- Job: evens out the speed of a sewing machine's main shaft, which turns at 2,700 rpm.
- Each stitch takes about 1 J from the shaft (100 N over 10 mm of work). This piece alone should keep the dip in speed under 5%.
- Shaft: 20 mm, ground, with a flat 1 mm deep and 9 mm long.
- Room: a round space on the shaft's axis, 88 mm across and 50 mm long. Its rear end is the datum; the middle of the flat lies 32 mm in front of it.
- The shaft is pushed through the piece during assembly. Afterwards the piece is reached only from above.
- Surroundings: closed housing, some oil mist.
- 200 a year.

Inertia grows with the fourth power of the radius, so most of the steel goes into a disc of 72 x 16 mm. With the hub the inertia is about 3.4 x 10⁻⁴ kg m². At 283 rad/s it stores ½ x 3.4 x 10⁻⁴ x 283² = 13.6 J, and taking out 1 J slows it by about 3.7%.

The piece is turned from free-cutting steel: it is round, carries little load, and needs density more than strength. The bore is reamed to 20.02 mm, so the shaft slides through and the disc still runs true.

A hub of 36 mm stands 12 mm out of the front face. It carries an M6 set screw 22 mm from the rear face, where a key reaches it from above without a deep hole through the disc. The screw bears on the shaft's flat, so it can't slip round or raise a burr on the ground surface. The rims are chamfered, and the piece is blackened against rust.

The model, in FreeCAD:

```python
"""Flywheel. Z = 0 is its rear face, 10 mm in front of the datum; Z runs to the front, Y up."""

import FreeCAD as App
import Part
from FreeCAD import Vector

BACK = Vector(0, 1, 0)
UP = Vector(0, 0, 1)
SHAFT_D = 20


def turned(*steps):
    """Revolves a profile of (diameter, z) corners about Z."""
    points = [Vector(d / 2, 0, z) for d, z in steps]
    profile = Part.Face(Part.makePolygon(points + points[:1]))
    return profile.revolve(Vector(0, 0, 0), UP, 360)


wheel = turned((SHAFT_D + 0.02, 0), (70, 0), (72, 1), (72, 15), (70, 16), (36, 16), (36, 27), (34, 28), (SHAFT_D + 0.02, 28))
wheel = wheel.cut(Part.makeCylinder(6 / 2, 10, Vector(0, 18, 22), -BACK))

result = wheel
Part.show(result)
```
